- Shaft that takes torque from a belt pulley to a rope capstan above it.
- Heights from the lower end of the pulley's hub:
  - pulley, 8 mm bore, 0 to 24; M4 set screw at 7.5; belt at 17.5
  - bearings, 8 mm bore, 33.1 to 38.1 and 63.9 to 68.9
  - capstan, 8 mm bore, between them; M4 set screw at 43; rope at 55.5
- It is pushed in from below through bearings and capstan, and must end below 75, where fixed parts pass.
- Loads: 2.4 N m; rope 200 N sideways; belt 70 N plus its initial tension.
- Room air; 300 a year.

Since it has to slide up through two bearings and the capstan, I keep it plain: 8 mm all along, without a shoulder. The capstan sits between the bearings and holds it in place. At 70 mm long it fills the pulley's hub and ends 1.1 mm above the upper bearing, clear of the fixed parts.

The torque twists it with 16 × 2400 / (π × 8³) = 24 MPa, and somewhat more at the flats. The rope bends it with about 28 MPa between the bearings. At the lower one the belt's 70 N gives 25 MPa, and its initial tension adds to that. Stainless 304 carries that several times over.

Two flats, 6 mm long and 0.7 mm deep, give the set screws a seat. They also keep the screws' burrs below the round, so the shaft can be drawn out again. Both face the same way, so they are milled in one holding after turning.

CAD program (CadQuery, mm):

```python
"""Extension spindle."""

import cadquery as cq

EDGE = 0.5
Z_LOWER_BELT = 130.5
CAPSTAN_BEARING = (8, 16, 5)
SPINDLE_D, SPINDLE_FLAT, FLAT_L = CAPSTAN_BEARING[0], 3.3, 6
HUB_SCREW = 10


def flat(z, distance, length=FLAT_L):
    """A flat for a set screw, at that distance from the axis."""
    return cq.Workplane("XY").box(4, 16, length).translate((distance + 2, 0, z))


EXTENSION_CAPSTAN = dict(screw=156, shaft=(113, 183), pulley=Z_LOWER_BELT - HUB_SCREW)
sizes = EXTENSION_CAPSTAN

low, high = sizes["shaft"]
spindle = (
    cq.Workplane("XY")
    .circle(SPINDLE_D / 2)
    .extrude(high - low)
    .faces("<Z or >Z")
    .edges()
    .chamfer(EDGE)
)
for z in (sizes["screw"], sizes["pulley"]):
    spindle = spindle.cut(flat(z - low, SPINDLE_FLAT))

result = spindle
```
